Inside a mobile robot's cabinet, the electrical equipment needs an upright mounting surface that can be lowered in from above. Heights z are from the ground and x from the centreline. Two posts, 30 mm wide at x ±150, offer a common front face with M5 slot nuts at z 560 and 865; the cabinet is free from z 403 to 897.

In front hang a 1.3 kg converter, with M4 screws at x ±107, z 640 and 710, a 2.8 kg controller, at x ±117, z 750 and 840, and a rail with 1.7 kg of switchgear, at x ±122, z 520. The backs of these units can't be reached once the cabinet's rear panel is on, and units must still be exchangeable then. The converter gives off about 50 W at full load. The vehicle crosses 10 mm sills. Make 100 a year.

One flat plate, 330 x 467 mm, carries everything: 4 mm 5052 sheet, laser-cut and then tapped. It spans the outer edges of both posts and lies on their front faces, held by four M5 screws. It ends 12 mm above the cabinet's floor and 15 mm below its roof.

Since nobody can hold a nut behind it, all ten equipment holes are tapped M4 right through. At 4 mm the thread is one diameter long, ample for units that weigh 5.8 kg together. Aluminium also spreads the converter's heat over the plate. No folds are needed, because the posts stiffen both long edges. The corners have a 4 mm radius, as the plate is lowered in past other parts.

The model, in CadQuery:

```python
"""Equipment plate."""

import cadquery as cq

CLEAR = {2.5: 2.9, 3: 3.4, 4: 4.5, 5: 5.5, 6: 6.6, 8: 9}
DECK_TOP = 383
CAB_TOP = 915
ARM_PLATE_T = 18
CAB_FLOOR_T = 20
CAB_FLOOR, CAB_ROOF = DECK_TOP + CAB_FLOOR_T, CAB_TOP - ARM_PLATE_T
POST = 30
POST_REAR = -109
POST_SIDE = 150
BACK_Y, BACK_T = POST_REAR - POST / 2, 4  # equipment plate
BACK_SCREWS = [(s * POST_SIDE, z) for s in (1, -1) for z in (560, 865)]
RAIL_Z, RAIL_SCREWS = 520, (-122, 122)  # the switchgear's rail: height, and x of its screws
CONVERTER, CONVERTER_Z = (200, 50, 100), 675
CONTROLLER, CONTROLLER_Z = (220, 70, 120), 795

BACK_FACE = BACK_Y - BACK_T


def case_screws(size, z):
    return [(s * (size[0] / 2 + 7), z + t * (size[2] / 2 - 15)) for s in (1, -1) for t in (1, -1)]


bottom, top = CAB_FLOOR + 12, CAB_ROOF - 15

plate = (
    cq.Workplane("XZ", origin=(0, BACK_FACE, 0))
    .moveTo(0, (bottom + top) / 2)
    .rect(2 * POST_SIDE + POST, top - bottom)
    .extrude(-BACK_T)
    .edges("|Y")
    .fillet(4)
    .pushPoints(BACK_SCREWS)
    .hole(CLEAR[5])
    .pushPoints(
        case_screws(CONVERTER, CONVERTER_Z)
        + case_screws(CONTROLLER, CONTROLLER_Z)
        + [(x, RAIL_Z) for x in RAIL_SCREWS]
    )
    .hole(4)
)

result = plate
```
